Please design the wheel of the fourth reduction in a slim servo. It carries 0.27 N m at stall and 0.09 steadily, turning at up to 215 rpm in grease. z 0 is its underside.

Driving it is a hardened steel pinion 5.1 mm away: 9 teeth, module 0.3, 20°, shift +0.45, thinned by 0.01, 3.5 over the tips, teeth from z -0.25 to 1.82. Allow 0.02 of backlash.

It sits on a 10-tooth steel pinion, module 0.3, shift +0.35, thinned by 0.01. Those teeth are turned down to 3.3 from z 0 to 1.6 and enter from above, up to a shoulder. The joint has to carry the full torque.

Around it are case walls 4.2 from the axis, a 3.1 mm shaft 5.7 away, and other wheels at z -0.25 and z 1.8. Stalls are frequent in this service. 3,000 are needed yearly.

Frequent stalls decide the steel. The mesh presses with 0.27 N m / 3.75 mm / cos 20° = 77 N. On a 1.6 face that makes √(77 × 113,000 / (π × 1.6 × 0.34)), about 2,250 MPa, and 1,300 under steady load. Only a hard flank stands that, so I use 16MnCr5, case hardened to 60 HRC, with a skin 0.06 deep to keep the small teeth tough inside.

Centres of 5.1 give 25 teeth with a shift of -0.45. At 7.8 over the tips the wheel clears the walls by 0.3 and the neighbouring shaft by 0.25. The face fills the pinion's 1.6 seat and stays 0.2 below the wheel above.

The hole copies the pinion's teeth, so they carry the torque. It is broached 0.015 tight on their tips, with 0.005 of clearance at each flank, and has a conical lead-in on top. The outer teeth are hobbed before hardening.

CAD program (CadQuery, mm):

```python
"""Wheel 4."""

import math
import cadquery as cq

LEAD_IN, FINE_LEAD_IN = 0.2, 0.1


class Gear:
    def __init__(self, module, teeth, shift, tip_d, pressure_angle, thinning):
        self.module = module
        self.teeth = teeth
        self.shift = shift
        self.tip_d = tip_d
        self.pressure_angle = pressure_angle
        self.thinning = thinning


class Stage:
    def __init__(self, pinion, pinion_d, wheel, wheel_d, shift, face, backlash):
        self.pinion = pinion
        self.pinion_d = pinion_d
        self.wheel = wheel
        self.wheel_d = wheel_d
        self.shift = shift
        self.face = face
        self.backlash = backlash


MODULE, PRESSURE_ANGLE, ROOT_FILLET = 0.3, 20, 0.1
STAGES = {
    1: Stage(7, 2.9, 21, 6.55, 0.55, 0.6, 0.05),
    2: Stage(8, 3.2, 26, 8.1, 0.5, 0.6, 0.04),
    3: Stage(9, 3.5, 25, 7.8, 0.45, 0.7, 0.03),
    4: Stage(9, 3.5, 25, 7.8, 0.45, 1.6, 0.02),
    5: Stage(10, 3.8, 28, 8.8, 0.35, 2.8, 0.02),
}
PINION = {n - 1: Gear(MODULE, s.pinion, s.shift, s.pinion_d, PRESSURE_ANGLE, s.backlash / 2) for n, s in STAGES.items()}
WHEEL = {n: Gear(MODULE, s.wheel, -s.shift, s.wheel_d, PRESSURE_ANGLE, s.backlash / 2) for n, s in STAGES.items()}
FACE = {n: s.face for n, s in STAGES.items()}
STUB_D = {1: 2.7, 2: 3.0, 3: 3.0, 4: 3.3}  # the pinion's teeth are turned down to this where its wheel sits
STUB_PRESS, FLANK_PLAY = 0.015, 0.005  # each wheel is tight on the tips of its stub, and slips over the flanks


def polar(r, angle):
    return cq.Vector(r * math.cos(math.radians(angle)), r * math.sin(math.radians(angle)), 0)


def root_d(g):
    return g.module * (g.teeth - 2.5 + 2 * g.shift)


def half_tooth(g, r):
    """Half the angle of an involute tooth at radius r; the flank is radial inside the base circle."""
    alpha = math.radians(g.pressure_angle)
    pitch_r = g.module * g.teeth / 2
    thickness = g.module * (math.pi / 2 + 2 * g.shift * math.tan(alpha)) - g.thinning
    at_r = math.acos(min(pitch_r * math.cos(alpha) / r, 1))
    return math.degrees(thickness / (2 * pitch_r) + math.tan(alpha) - alpha - math.tan(at_r) + at_r)


def socket_gear(n):
    """The toothed hole in wheel n, as a gear."""
    p = PINION[n]
    return Gear(p.module, p.teeth, p.shift, STUB_D[n] - STUB_PRESS, p.pressure_angle, p.thinning - 2 * FLANK_PLAY)


def teeth(g):
    """Section of a spur gear, with a tooth on +X."""
    root, tip, pitch = root_d(g) / 2, g.tip_d / 2, 360 / g.teeth
    base = g.module * g.teeth / 2 * math.cos(math.radians(g.pressure_angle))
    radii = (base, (base + tip) / 2, tip)
    foot = half_tooth(g, base)
    toe = foot + math.degrees(ROOT_FILLET / root)
    tooth = []
    for side in (-1, 1):
        flank = [polar(r, side * half_tooth(g, r)) for r in radii]
        heel = polar(root + ROOT_FILLET, side * foot)
        tooth += [
            cq.Edge.makeThreePointArc(*flank),
            cq.Edge.makeLine(heel, flank[0]),
            cq.Edge.makeTangentArc(heel, polar(-1, side * foot), polar(root, side * toe)),
        ]
    tooth += [
        cq.Edge.makeThreePointArc(*[polar(tip, side * half_tooth(g, tip)) for side in (-1, 0, 1)]),
        cq.Edge.makeThreePointArc(polar(root, toe), polar(root, pitch / 2), polar(root, pitch - toe)),
    ]
    return cq.Wire.assembleEdges(
        [edge.rotate(cq.Vector(0, 0, 0), cq.Vector(0, 0, 1), k * pitch) for k in range(g.teeth) for edge in tooth]
    )


n = 4

wheel = (
    cq.Workplane("XY")
    .newObject([teeth(WHEEL[n]), teeth(socket_gear(n))])
    .toPending()
    .extrude(FACE[n])
)

# Lead-in on the side where the pinion enters
r = root_d(PINION[n]) / 2
depth = LEAD_IN + FINE_LEAD_IN
lead_in = cq.Solid.makeCone(r - FINE_LEAD_IN, r + LEAD_IN, depth, pnt=cq.Vector(0, 0, FACE[n] - depth))
wheel = wheel.cut(cq.Workplane(obj=lead_in))

result = wheel
```
